The base carries a two-armed robot on its turning waist and takes in its cables. Datum: the waist axis at floor level, X to the side, Y to the rear.

1. Plinth: M16 bolts at X and Y ±172, and 12 mm pins at X ±130, Y −176.
2. Waist drive: 190 mm flange seated at height 210, eighteen M6 screws on a 180 mm circle entering 10 mm. Its 164 mm body hangs 63 mm below.
3. Waist bearing: 240 mm outside, on a shim at height 286.5, with twelve M8 screws on a 217 mm circle. The torso's skirt, 244 mm inside, reaches down round the neck to height 262; at the waist's zero a 6 mm pin passes through its back into the base at height 274.
4. Rear connector panel, 300 × 176 mm, Y 282, mid-height 104. Front service plate, 152 mm square, Y −160, mid-height 116.
5. Cables run from the panel to the waist axis, past a clamp bar on M5 threads at X ±56, Y 124, height 52. Earth: an M8 bolt on a rear foot at X 130, Y 176, and two M4 screws behind the panel at X ±110, Y 225, height 40.
6. Loads: 385 kg, 2,400 N m of tilt, 1,070 N m of torque.
7. At most 450 mm wide.
8. 150 a year.

The base must be stiff, hollow and open on two sides, with a wide foot under a round neck. Cast iron in a sand mould gives that in one piece, and one core forms the room, the cable duct and the box behind the panel. At 150 a year the pattern is worth having.

The walls are about 17 mm thick. Tilt pulls on two plinth bolts with 2,400 / (2 × 0.344) = 3.5 kN each, so the foot thickens to 32 mm pads at its corners. It is 408 mm wide.

Milling is kept to faces that mate. A 192 mm bore goes down to the drive's seat, and a 164 mm bore below it centres the drive's body. The bearing's screws enter the 20 mm thick rim round the larger bore. The front feet get a milled edge at Y −200, to set the robot against. Two lugs in the duct take the clamp bar.

The part in CadQuery (millimetres):

```python
"""Base."""

from math import cos, radians, sin, tan
import cadquery as cq

PITCH = {4: 0.7, 5: 0.8, 6: 1, 8: 1.25}
CLEAR = {16: 18}
LEAD_IN = 0.5
DRIVE = dict(od=190, flange=12, body=164, ring=38, length=49, seat_depth=24, bolts=(180, 6, 18, 60))
RIM_SCREW = 4
RIM_THREAD = 9
CLAMP_SCREW = 5
EARTH_SCREW = 4
WAIST_R, WAIST_SEAT, BASE_WALL = 116, 210, 17
SLEW = dict(wide=28, outer_bolts=(217, 8, 12, 35), sink=(14, 8.6))
HUB_FLANGE = (166, 16)
SLEW_SHIM = 0.5  # chosen at assembly, so that the ring, which centres itself on the hub, doesn't strain the gear's bearing
SLEW_SEAT = WAIST_SEAT + DRIVE["flange"] + DRIVE["length"] + HUB_FLANGE[1]
ZERO_PIN = (6, 274)  # diameter and height of the hole through the torso's skirt into the base, for a pin at the waist's zero
FOOT_HALF, FOOT_THICK, FOOT_PAD, FOOT_PAD_TOP, FOOT_CORNER = 204, 22, 98, 32, 22
FOOT_BOLT, FOOT_DOWEL, FOOT_DATUM = 172, (130, -176, 12), 200  # the front feet have a milled edge to set the robot against
SOLE_VENT, WAIST_GROOVE = (100, 5), (114, 213, 3)  # width and height of the slot under the front edge; radius, height and width of the groove under the waist's ring
BASE_ROWS = [(16, 168, 70), (32, 152, 72), (56, 138, 76), (92, 128, 84), (132, 123, 94), (174, 121, 104), (212, 120, 112)]  # height, half width, corner radius
BOX_HALF, BOX_FROM, BOX_TO, BOX_TOP, DUCT_HALF = 170, 208, 282, 204, 86
HATCH_HALF, HATCH_Y, HATCH_Z, HATCH_WINDOW, HATCH_BLEND = 76, -160, 116, (116, 104), 12
HATCH_SCREWS = [(x, y) for x in (-68, 0, 68) for y in (-68, 0, 68) if x or y]
PANEL_SIZE, PANEL_Z = (300, 176), 104
PANEL_SCREWS = [(x, y) for x in (-141, -47, 47, 141) for y in (-80, 80)] + [(-141, 0), (141, 0)]


def polar(radius, angle):
    return radius * cos(radians(angle)), radius * sin(radians(angle))


def circle_of(diameter, count):
    """Places on a bolt circle; it straddles the X axis."""
    return [polar(diameter / 2, 180 / count + 360 * k / count) for k in range(count)]


def oblong(u0, u1, v0, v1, radius):
    return cq.Sketch().push([((u0 + u1) / 2, (v0 + v1) / 2)]).rect(u1 - u0, v1 - v0).reset().vertices().fillet(radius).reset()


def prism(sketch, start, end, plane):
    return cq.Workplane(plane).workplane(offset=start).placeSketch(sketch).extrude(end - start)


def turned(profile):
    """A turned piece from its half section (radius, height)."""
    return cq.Workplane("XZ").polyline(profile).close().revolve(360, (0, 0, 0), (0, 1, 0))


def tap_drill(thread, depth):
    """The drill's diameter and full depth for a blind thread."""
    return round((thread - PITCH[thread]) * 20) / 20, depth + 2 * PITCH[thread]


def holes(plane, kind, size, places, depth):
    """Cutters for a pattern of holes: "tap" is a blind thread; "drill" is plain."""
    end = [(0, -depth)]
    if kind == "tap":
        drill, deep = tap_drill(size, depth)
        end = [(drill / 2, -depth), (drill / 2, -deep), (0, -deep - drill / 2 * tan(radians(20)))]
    cutter = turned([(0, 0.2), (size / 2, 0.2), (size / 2, -depth), *end]).val()
    return cq.Workplane(plane).pushPoints(places).eachpoint(lambda loc: cutter.moved(loc), True)


def blended(first, second, radius, above):
    """Two bodies cast as one, with a fillet where they meet above this height."""
    shells = first.shells().val(), second.shells().val()

    def shared(edge):
        middle = edge.positionAt(0.5)
        point = cq.Vertex.makeVertex(*middle.toTuple())
        return middle.z > above and all(shell.distance(point) < 0.01 for shell in shells)

    return first.union(second).edges().filter(shared).fillet(radius)


HATCH = cq.Plane((0, HATCH_Y, HATCH_Z), (1, 0, 0), (0, -1, 0))
PANEL = cq.Plane((0, BOX_TO, PANEL_Z), (-1, 0, 0), (0, 1, 0))
PADS = cq.Plane((0, 0, FOOT_PAD_TOP), (1, 0, 0), (0, 0, 1))
BASE_TOP = SLEW_SEAT - SLEW_SHIM
SLEW_PLANE = cq.Plane((0, 0, BASE_TOP), (0, 1, 0), (0, 0, 1))
SEAT_PLANE = cq.Plane((0, 0, WAIST_SEAT), (0, 1, 0), (0, 0, 1))
ZERO_PLANE = cq.Plane((0, WAIST_R + 0.5, ZERO_PIN[1]), (-1, 0, 0), (0, 1, 0))  # the mouth of the waist's zero hole, at the back
CLAMP_SIDE, CLAMP_X = 15, 56
CLAMP_LUGS = cq.Plane((0, 124, 52), (-1, 0, 0), (0, 1, 0))  # the bar with the harnesses' clamps is screwed to two lugs in the duct
BASE_EARTHS = [cq.Plane((way * 110, BOX_FROM + BASE_WALL, 40), (-way, 0, 0), (0, 1, 0)) for way in (1, -1)]  # behind the connector panel, for the socket's and the panel's lead
EARTH_BOLT = (8, 16, (130, 176))


def base_body():
    edge, inner = FOOT_HALF, FOOT_HALF - FOOT_PAD
    pad_sketch = (
        cq.Sketch()
        .polygon([(inner, inner), (edge, inner), (edge, edge - FOOT_CORNER), (edge - FOOT_CORNER, edge), (inner, edge), (inner, inner)])
        .vertices("not (<X and <Y)").fillet(8)
        .reset()
        .vertices("<X and <Y").fillet(12)
    )
    pad = cq.Workplane("XY").placeSketch(pad_sketch).extrude(FOOT_PAD_TOP, taper=3)
    rows = [oblong(-half, half, -half, half, corner).faces().val().outerWire().moved(cq.Location((0, 0, z))) for z, half, corner in BASE_ROWS]
    flare = cq.Workplane(obj=cq.Solid.makeLoft(rows))
    boss = (
        cq.Workplane("XY")
        .placeSketch(oblong(-HATCH_HALF - 11, HATCH_HALF + 11, HATCH_Y - 5.8, -60, 12))
        .extrude(HATCH_Z + HATCH_HALF + 4, taper=1.1)
        .faces(">Z").edges().fillet(4)
    )
    foot = cq.Workplane("XY").placeSketch(oblong(12 - edge, edge - 12, 12 - edge, edge - 12, 40)).extrude(FOOT_THICK, taper=3)
    duct = cq.Workplane("XY").placeSketch(oblong(-DUCT_HALF, DUCT_HALF, 40, BOX_FROM + 30, 12)).extrude(BOX_TOP - 20, taper=1.1)
    body = (
        cq.Workplane("XY")
        .placeSketch(oblong(-BOX_HALF, BOX_HALF, BOX_FROM, BOX_TO + 5.8, 16))
        .extrude(BOX_TOP, taper=1.1)
        .faces(">Z").edges().fillet(8)
        .union(blended(flare, boss, HATCH_BLEND, BASE_ROWS[0][0] + 0.1))
        .union(foot)
    )
    for k in range(4):
        body = body.union(pad.rotate((0, 0, 0), (0, 0, 1), 90 * k))
    return body.union(turned([(0, 200), (WAIST_R + 1.7, 200), (WAIST_R, BASE_TOP), (0, BASE_TOP)])).union(duct)


def base_room():
    """The cored hollow of the base"""
    roof, inside = WAIST_SEAT - DRIVE["seat_depth"], BASE_ROWS[-1][1] - BASE_WALL
    profile = (
        cq.Sketch()
        .polygon([(0, -8), (inside + 34, -8), (inside + 34, 14), (inside + 14, 60), (inside, roof), (0, roof), (0, -8)])
        .vertices(cq.selectors.NearestToPointSelector((inside + 14, 60, 0))).fillet(80)
        .reset()
        .vertices(cq.selectors.NearestToPointSelector((inside, roof, 0))).fillet(8)
    )
    lug = DUCT_HALF - CLAMP_X
    lugs = (
        cq.Workplane(CLAMP_LUGS)
        .pushPoints([(-CLAMP_X - lug / 2, 0), (CLAMP_X + lug / 2, 0)])
        .slot2D(lug + CLAMP_SIDE + 3, CLAMP_SIDE + 3)
        .extrude(-CLAMP_SIDE)
    )
    return (
        cq.Workplane("XZ").placeSketch(profile).revolve(360, (0, 0, 0), (0, 1, 0))
        .union(prism(oblong(BASE_WALL + 2 - DUCT_HALF, DUCT_HALF - BASE_WALL - 2, -88, BOX_TOP - 20 - BASE_WALL - PANEL_Z, 12), 40 - BOX_TO, -20, PANEL))
        .union(prism(oblong(BASE_WALL + 2 - BOX_HALF, BOX_HALF - BASE_WALL - 2, -92, BOX_TOP - BASE_WALL - PANEL_Z, 12), BOX_FROM + BASE_WALL - BOX_TO, -14, PANEL))
        .union(prism(panel_window(), -20, 8, PANEL))
        .union(prism(oblong(-HATCH_WINDOW[0] / 2 - 2, HATCH_WINDOW[0] / 2 + 2, -HATCH_WINDOW[1] / 2 - 2, HATCH_WINDOW[1] / 2 + 2, 14), -90, -8, HATCH))
        .cut(lugs)
    )


def panel_window():
    wide, high = PANEL_SIZE[0] / 2 - 16, PANEL_SIZE[1] / 2 - 15
    return oblong(-wide, wide, -high, high, 10)


def hatch_window():
    return oblong(-HATCH_WINDOW[0] / 2, HATCH_WINDOW[0] / 2, -HATCH_WINDOW[1] / 2, HATCH_WINDOW[1] / 2, 12)


def waist_port():
    """The bore over the waist's actuator, and the seat for its frame."""
    bore, body = DRIVE["od"] / 2 + 1, DRIVE["body"] / 2
    end = WAIST_SEAT - DRIVE["seat_depth"] - 0.2
    return turned([
        (0, BASE_TOP + 0.2), (bore + LEAD_IN, BASE_TOP + 0.2),
        (bore + LEAD_IN, BASE_TOP), (bore, BASE_TOP - LEAD_IN), (bore, WAIST_SEAT),
        (body + LEAD_IN, WAIST_SEAT), (body, WAIST_SEAT - LEAD_IN), (body, end), (0, end),
    ])


base = (
    base_body()
    .cut(cq.Workplane(PANEL).rect(400, 240).extrude(10))
    .cut(cq.Workplane(HATCH).moveTo(-100, -HATCH_HALF - 2).rect(200, HATCH_HALF + 102, centered=False).extrude(10))
    .cut(cq.Workplane("XY").box(2 * FOOT_HALF, 5, FOOT_PAD_TOP, centered=(True, False, False)).translate((0, -FOOT_DATUM - 5, 0)))
    .cut(base_room())
    .cut(prism(hatch_window(), 0, -9, HATCH))
    .cut(cq.Workplane("XY").box(SOLE_VENT[0], FOOT_HALF, SOLE_VENT[1], centered=(True, False, False)).translate((0, -FOOT_HALF, 0)))
    .cut(cq.Workplane("XY", origin=(0, 0, WAIST_GROOVE[1])).circle(WAIST_R + 5).circle(WAIST_GROOVE[0]).extrude(WAIST_GROOVE[2]))
    .cut(waist_port())
)

circle, thread, count, length = DRIVE["bolts"]
base = base.cut(holes(SEAT_PLANE, "tap", thread, circle_of(circle, count), length - DRIVE["flange"] - DRIVE["ring"] + 2))

x, y, dowel = FOOT_DOWEL
base = (
    base
    .cut(holes(PADS, "drill", CLEAR[16], [(u * FOOT_BOLT, v * FOOT_BOLT) for u in (1, -1) for v in (1, -1)], FOOT_PAD_TOP + 0.2))
    .cut(holes(PADS, "drill", dowel, [(x, y), (-x, y)], FOOT_PAD_TOP + 0.2))
    .cut(holes(HATCH, "tap", RIM_SCREW, HATCH_SCREWS, RIM_THREAD))
    .cut(holes(PANEL, "tap", RIM_SCREW, PANEL_SCREWS, RIM_THREAD))
)

circle, thread, count, length = SLEW["outer_bolts"]
base = (
    base
    .cut(holes(SLEW_PLANE, "tap", thread, circle_of(circle, count), round(length - SLEW["wide"] + SLEW["sink"][1] + 2)))
    .cut(holes(ZERO_PLANE, "drill", ZERO_PIN[0], [(0, 0)], 22))
)

thread, length, place = EARTH_BOLT
base = base.cut(holes(PADS, "tap", thread, [place], length + 1))
for plane in BASE_EARTHS:
    base = base.cut(holes(plane, "tap", EARTH_SCREW, [(0, 0)], 8))
base = base.cut(holes(CLAMP_LUGS, "tap", CLAMP_SCREW, [(-CLAMP_X, 0), (CLAMP_X, 0)], 11.5))

result = base
```
